Four of these hold two horizontal steel plates apart in the chassis of a delivery robot.
- Distance between the plates' facing sides: 136 mm.
- Lower plate 10 mm thick, upper plate 5 mm, each with a 9 mm hole on the part's axis.
- An M8 × 20 cap screw comes through each plate.
- The pillars stand 172 mm apart fore and aft. A push on the robot's shoulder brings 96 N m at the lower plate, so up to 280 N of pull or pressure on each, and 25 N sideways.
- The fitter tightens the second screw with the first already in place, and must be able to hold the part.
- Indoors, with occasional damp from floor cleaning.
- 800 a year.

280 N is little for any steel bar, so handling and seating decide the size. Hexagon bar of 16 mm across flats gives a spanner its grip without any milling. It also leaves about 158 mm² of seat round the 9 mm hole in the plate.

Each end is faced, because the four lengths set whether the upper plate lies flat, and tapped M8 to a depth of 18 mm. The upper screw enters by 15 mm and the lower one by 10 mm, so neither bottoms before it clamps.

At 800 a year a part that is only sawn, faced and tapped should cut fast, hence free-cutting steel. It won't be welded, so the lead in it does no harm. Zinc plating keeps off rust from damp floors.

CAD program (CadQuery, mm):

```python
"""Pillar."""

import math

import cadquery as cq

PILLAR_L = 136
PILLAR_AF = 16
PILLAR_THREAD = 18

result = (
    cq.Workplane("XY")
    .polygon(6, PILLAR_AF / math.cos(math.pi / 6))
    .extrude(PILLAR_L)
    .faces("<Z")
    .workplane(centerOption="CenterOfBoundBox")
    .hole(8, PILLAR_THREAD)
    .faces(">Z")
    .workplane(centerOption="CenterOfBoundBox")
    .hole(8, PILLAR_THREAD)
)
```
